- Two 6000 ball bearings sit in a belt idler, 16 mm apart. A 10 mm pin is pressed through both inner rings at assembly. This part must carry the pressing force from one inner ring to the other, so that the balls don't.
- Inner rings: 10 mm bore, 15.1 mm outside.
- Idler's bore between the bearings: 22 mm. It turns, while this part stands still.
- Before the pin arrives, nothing else holds the part in line.
- Pressing force: allow 5 kN.
- Quantity: 40 a year.

The part has two jobs at two diameters. Its ends must touch only the inner rings, so they are 14 mm across, inside the rings' 15.1 mm. Its middle must find the centre of the idler's bore, so a collar 21.6 mm across and 8 mm wide runs there with 0.2 mm of clearance all round.

The bore is 10.2 mm, free on the pin, with 0.5 mm chamfers that guide the pin's nose if the spacer sits slightly low.

Each end face is a ring of 11.2 to 14 mm, about 55 mm². At 5 kN it sees 90 MPa, which free-cutting steel bears easily.

It is turned and bored from bar, parted off, and faced to its 16 mm length in a collet. That length matters most, because a short spacer would let the force back into the balls.

The part in build123d (millimetres):

```python
"""Idler spacer. It backs one inner ring on the other while the pin is pressed through; until then its collar centres it in the idler."""

from build123d import *

LEAD_IN = 0.5
PULLEY_WIDTH = 32
IDLER_BEARING = (10, 26, 8)
SPACER_BORE = 10.2
SPACER_NECK = 14
SPACER_COLLAR = (21.6, 8)


def shape(plane, *corners):
    """A polygon of corners (x, y) or (x, y, radius)."""
    with BuildSketch(plane) as sketch:
        Polygon(*[c[:2] for c in corners], align=None)
        for x, y, radius in (c for c in corners if len(c) == 3):
            fillet(sketch.vertices().sort_by_distance((x, y, 0))[0], radius)
    return sketch.sketch


def turned(*corners):
    """Adds a body of revolution about z, from corners (diameter, z) or (diameter, z, radius)."""
    revolve(shape(Plane.XZ, *[(d / 2, *rest) for d, *rest in corners]), Axis.Z)


def spacer_profile():
    """One half, from the bore round to the collar."""
    end, (collar, width) = PULLEY_WIDTH / 2 - IDLER_BEARING[2], SPACER_COLLAR
    return [(SPACER_BORE, end - LEAD_IN), (SPACER_BORE + 2 * LEAD_IN, end), (SPACER_NECK, end), (SPACER_NECK, width / 2), (collar - 2 * LEAD_IN, width / 2), (collar, width / 2 - LEAD_IN)]


half = spacer_profile()
with BuildPart() as spacer:
    turned(*half, *[(d, -z) for d, z in half[::-1]])

result = spacer.part
```
